The lowest board of a cabinet ties the two sides together, carries dishes, and is the part to which the removable base is screwed. Distances run back from the case's front edge and out from its centre line.

- The sides' inner faces are 898 mm apart. At mid-thickness of this board they have 8 mm holes: 18 deep at 37, 69, 416 and 448 mm, and 12 deep at 129 and 321 mm. Dowels are 40 long.
- A solid front strip takes the first 20 mm. The 9 mm back starts at 476 mm, with 3.5 × 25 screws at 0 and ±230.
- The base's 25 mm cleats lie against the underside. Their 4 × 45 screws come up at 110 and 385 mm, at ±125 and ±375.
- The load is 40 kg, spread, with less than 3 mm of sag after years.
- The upper face shows and must look like oak. Humidity varies from 35 to 65%.
- Yearly need: 300.

A solid board this deep would swell about 7 mm against the sides, so I choose oak-veneered plywood, 456 × 898 mm.

The cleat screws set the thickness. They bite 20 mm, so 18 mm sheet would let them through the show face. At 25 mm, the 21 mm pilot holes stop 4 mm below the surface. The base holds the board up along the front and rear, and even held only at its ends it would sag just 1.8 mm with creep.

Each end has six dowel holes on the middle of the edge. They are 24 mm deep opposite the 18 mm holes and 30 deep opposite the 12 mm ones, which gives every 40 mm dowel 2 mm of spare length. Three pilot holes in the rear edge take the back's screws. The router cuts the outline and drills the flat holes, and a jig guides those in the edges.

The model, in FreeCAD:

```python
"""Bottom."""

import FreeCAD as App
import Part
from FreeCAD import Vector

WIDTH = 950
DEPTH = 485
FRONT_PLANK_W = 93
REAR_PLANK_W = 128
PLANK_T = 26
PANEL_ROOM = 2  # a side panel lies dry in its grooves, and each plank has this room to swell
SHELF_T = 25
NOSING_W = 20
BACK_T = 9
ROW = 37
PITCH = 32
PLINTH_SETBACK = 10
FOOT_W = 75
DRIVER_ROOM = 25
BACK_SCREW = (3.5, 25)
CLEAT_SCREW = (4, 45)
CROSS_SCREWS = (-230, 0, 230)
SCREW_ROW = (-375, -125, 125, 375)
DOWEL_D = 8
DOWEL_L = 40
DOWEL_IN_PLANK = 18
DOWEL_IN_PANEL = 12
PANEL_DOWELS = (-96, 96)
PILOT = {2.9: 2, 3: 2, 3.5: 2.5, 4: 2.8, 4.2: 3}  # drill for each screw
TIP_ROOM = 1
INSIDE = WIDTH - 2 * PLANK_T
PANEL_W = DEPTH - FRONT_PLANK_W - REAR_PLANK_W - 2 * PANEL_ROOM
PANEL_X = FRONT_PLANK_W + PANEL_ROOM + PANEL_W / 2
SHELF_REAR = DEPTH - BACK_T
CLEAT_SCREW_IN = FOOT_W + DRIVER_ROOM
CLEAT_SCREW_X = (PLINTH_SETBACK + CLEAT_SCREW_IN, DEPTH - CLEAT_SCREW_IN)
DOWEL_X = (ROW, ROW + PITCH, DEPTH - ROW - PITCH, DEPTH - ROW)


def bore(points, inward, d, depth):
    """Holes in the face that the points lie on."""
    return [Part.makeCylinder(d / 2, depth, point, inward) for point in points]


def pilot(points, inward, screw, grip):
    """Pilot holes for screws that first pass through a piece of this grip."""
    return bore(points, inward, PILOT[screw[0]], screw[1] - grip + TIP_ROOM)


def dowel_rest(first):
    """Depth of a dowel's second hole."""
    return DOWEL_L + 2 * TIP_ROOM - first


def dowel_ends(xs, in_side=DOWEL_IN_PLANK):
    holes = []
    for side in (-1, 1):
        points = [Vector(x, side * INSIDE / 2, SHELF_T / 2) for x in xs]
        holes += bore(points, Vector(0, -side, 0), DOWEL_D, dowel_rest(in_side))
    return holes


def make_fixed_shelf():
    board = Part.makeBox(
        SHELF_REAR - NOSING_W, INSIDE, SHELF_T, Vector(NOSING_W, -INSIDE / 2, 0)
    )
    rear = [Vector(SHELF_REAR, y, SHELF_T / 2) for y in CROSS_SCREWS]
    return board.cut(
        dowel_ends(DOWEL_X)
        + dowel_ends([PANEL_X + x for x in PANEL_DOWELS], DOWEL_IN_PANEL)
        + pilot(rear, Vector(-1, 0, 0), BACK_SCREW, BACK_T)
    )


underside = [Vector(x, y, 0) for x in CLEAT_SCREW_X for y in SCREW_ROW]
bottom = make_fixed_shelf().cut(pilot(underside, Vector(0, 0, 1), CLEAT_SCREW, SHELF_T))

result = bottom
Part.show(result)
```
